The deck of a tracked carrier sits on a closed frame on top of its steel hull. Design the frame's long side. Lengths count from the frame's rear outer face.

- The frame is 1,290 mm long outside. Its end bars are 12 mm thick and run the full width, so this part fills the space between them.
- The deck's seat lies 40 mm above the hull's top plate and takes a flat rubber gasket 12 mm wide.
- Eight M6 screws hold the deck, from 148 to 1,142 mm at a pitch of 142 mm. They reach 10.4 mm below the seat, and no water may follow them into the hull.
- Two lifting eyes bolt to the outer face, each by three M8 screws 27 mm apart, centred at 48 and 1,242 mm and 20.6 mm above the top plate. The screws pass through into threaded blocks behind.
- The deck's load puts 600 N on this side, at worst midway in a free span of 444 mm.
- Ten a year, in wet surroundings.

A standard flat bar of 12 × 40 mm already has the height of the seat and the width of the gasket, so the piece is only sawn, drilled and tapped. A folded sheet rim would be lighter, but has no depth for threads. The steel is S235, which welds readily to plate and end bars.

The bar is 1,266 mm long and fits between the end bars. The M6 threads are blind, 13 mm deep in 16 mm holes: the screws never reach bottom, and there is no way through for water. In 12 mm of width, 3 mm of steel remains on each side of the thread.

For the eyes there are six plain 9 mm holes, since their threads are in the blocks behind.

At a tapped hole the section that remains has a modulus of 1.94 cm³. 600 N in the middle of 444 mm gives 66.6 N m, or 34 MPa.

The part in build123d (millimetres):

```python
"""Side rim. X runs forward from mid-length, 645 mm ahead of the frame's rear outer face, and Z up from the top plate; HEIGHT, LEDGE_Z and EYE_Z count from the ground."""

import math
from build123d import *

HEIGHT = 355
PITCHES = {3: 0.5, 4: 0.7, 5: 0.8, 6: 1, 8: 1.25, 10: 1.5, 12: 1.75, 20: 2.5}  # ISO metric coarse
CLEAR = {3: 3.4, 4: 4.5, 5: 5.5, 6: 6.6, 8: 9, 10: 11, 12: 13.5, 20: 22}  # ISO 273 medium
GASKET_GAP = 1.6


def spread(first, last, count):
    return [first + (last - first) * k / (count - 1) for k in range(count)]


HULL_L = 1290
RIM_T = 12
RIM_H = 40
DECK_T = 8
LEDGE_Z = HEIGHT - DECK_T - GASKET_GAP - RIM_H
RIM_TAP, RIM_DRILL = 13, 16
SIDE_SCREW_YS = spread(RIM_T / 2, HULL_L - RIM_T / 2, 10)[1:-1]
EYE_YS, EYE_Z, EYE_SCREW_XS = (48, HULL_L - 48), 326, (-27, 0, 27)


def block(w, l, z0, z1, at=(0, 0), mode=Mode.ADD):
    with Locations((*at, (z0 + z1) / 2)):
        Box(w, l, abs(z1 - z0), mode=mode)


def half_section(outside, bore=()):
    """Section of a turned piece, from its outside and its bore, each as (diameter, z) with z rising."""
    inner = list(bore) or [(0, outside[0][1]), (0, outside[-1][1])]
    with BuildSketch(Plane.XZ) as section:
        Polygon(*[(d / 2, z) for d, z in [*outside, *inner[::-1]]], align=None)
    return section.sketch


def tapped(size, thread, depth):
    """A blind tapped hole down from z = 0, with the drill's point."""
    core = round(size - PITCHES[size], 1)
    with BuildPart() as hole:
        revolve(half_section([(0, -depth - core / 2 / math.tan(math.radians(59))), (core, -depth), (core, -thread), (size, -thread), (size, 0)], [(0, 0)]), Axis.Z)
    return hole.part


SIDE_RIM_L = HULL_L - 2 * RIM_T
SIDE_RIM_TAPS = [y - HULL_L / 2 for y in SIDE_SCREW_YS]
EYE_HOLES = [y + x - HULL_L / 2 for y in EYE_YS for x in EYE_SCREW_XS]
length = SIDE_RIM_L
taps = SIDE_RIM_TAPS
cross_holes = [(x, EYE_Z, CLEAR[8]) for x in EYE_HOLES]

with BuildPart() as bar:
    block(length, RIM_T, 0, RIM_H)
    with Locations(*[(x, 0, RIM_H) for x in taps]):
        add(tapped(6, RIM_TAP, RIM_DRILL), mode=Mode.SUBTRACT)
    for x, z, size in cross_holes:
        with Locations(Location((x, 0, z - LEDGE_Z), (90, 0, 0))):
            Cylinder(size / 2, RIM_T, mode=Mode.SUBTRACT)

result = bar.part
```
